To switch a small quadcopter on or off, a finger presses this piece, which passes the push down to a 3 N switch on the circuit board and also shows the light of a status lamp beside it. With z = 0 at a fixed level under the shell, the switch's 1.8 mm plunger is at −7.1 mm and travels 0.25 mm; above, the outer shell has a 4.7 mm hole in a 6.7 mm wide collar that begins at +0.3 mm, and a guard rim round the hole ends at +4.2 mm. A hard thumb gives 15 N, and the button must stay below the rim so that a flat hand misses it. The run is 100,000 a year.

The lamp settles the material: clear polycarbonate carries its light up to the fingertip and is strong enough for a thin stem.

The head is 4.4 mm across, 0.15 mm clear of the hole on each side, and ends at +3.8 mm, 0.4 mm below the rim. Its top edge has a 0.6 mm radius. A 6.2 mm flange, 1 mm thick, catches under the collar, so the button cannot fall out, and the 0.3 mm gap leaves it resting freely on the switch.

Below the flange a stem tapers from 2.2 to 1.8 mm and meets the plunger at its own width. At the tip 15 N presses on 2.5 mm², about 6 MPa, which is small for PC. The piece is round throughout, so it goes in from below at any angle.

The part in CadQuery (millimetres):

```python
"""Button."""

import cadquery as cq

WALL = 1.0
BOARD_SIZE = (50, 24, 0.8)
BOARD_Z = 29.5
BOARD_TOP = BOARD_Z + BOARD_SIZE[2]
BUTTON_D = 4.4
BUTTON_TOP = 43.1
FLANGE_Z = 39.3
SWITCH_HIGH = 1.9

r, tip = BUTTON_D / 2, BOARD_TOP + SWITCH_HIGH - FLANGE_Z
button = (
    cq.Workplane("XZ")
    .polyline([
        (0, tip),
        (0.9, tip),
        (1.1, -WALL),
        (r + 0.9, -WALL),
        (r + 0.9, 0),
        (r, 0),
        (r - 0.05, BUTTON_TOP - FLANGE_Z),
        (0, BUTTON_TOP - FLANGE_Z),
    ])
    .close()
    .revolve(360, (0, 0, 0), (0, 1, 0))
    .faces(">Z")
    .edges()
    .fillet(0.6)
)

result = button
```
